- Guide for the sliding parking leg of a tractor implement; 1,500 a year.
- Heights are from the ground with the implement parked. The guide is welded to the front of a flat steel bar that spans 287 to 332 mm.
- The leg is 25.4 mm square and slides upright. Its top stands at 368 mm when parked, and it moves up by about 225 mm for work.
- A 10 mm cross pin, put in by hand from the side, locks the leg at 261 mm.
- The raised foot, an 80 mm square plate, comes up beneath the guide.
- The leg carries 260 N and shouldn't wobble noticeably.
- Mud, rain and paint must not jam it.

A piece of stock square tube already has the right shape: 31.75 mm outside with a 2.5 mm wall, in S235. Its bore is 26.75 mm, so the 25.4 mm leg has 1.35 mm of play for paint and dirt. That holds only if the tube's inner weld seam is trimmed flush: left as welded, it can stand about 1 mm proud and jam the coated leg. The tube must be ordered with the seam trimmed.

The tube is 156 mm long and starts 241 mm above the ground. The parked leg reaches 127 mm into it, so the play lets the leg lean by only about 0.6 degrees. Both ends are open, so the leg can pass through when raised and mud can fall out.

The pin hole is 20 mm above the lower end, cross-drilled through both walls in a jig. At 11 mm it lets the 10 mm pin go in by hand even after coating. At 260 N the load is small, and guidance sets the length rather than strength. The tube is sawn square and coated after welding.

The part in FreeCAD (millimetres):

```python
"""Stand socket, the leg's guide: upright along z, with z = 0 at its lower end, 241 mm above the ground."""

import FreeCAD as App
import Part
from FreeCAD import Vector

SOCKET, SOCKET_L, SOCKET_WALL, STAND_R = 31.75, 156, 2.5, 4
SOCKET_HOLE_AT = 20
STAND_HOLE = 11


def rounded_bar(side, radius, length):
    bar = Part.makeBox(side, side, length, Vector(-side / 2, -side / 2, 0))
    upright = [
        e
        for e in bar.Edges
        if abs(e.Vertexes[0].Z - e.Vertexes[1].Z) > length / 2
    ]
    return bar.makeFillet(radius, upright)


def square_tube(side, wall, radius, length):
    bore = rounded_bar(side - 2 * wall, radius - wall, length)
    return rounded_bar(side, radius, length).cut(bore)


stand_hole = Part.makeCylinder(
    STAND_HOLE / 2, 2 * SOCKET, Vector(-SOCKET, 0, SOCKET_HOLE_AT), Vector(1, 0, 0)
)

socket = square_tube(SOCKET, SOCKET_WALL, STAND_R, SOCKET_L).cut(stand_hole)

result = socket
Part.show(result)
```
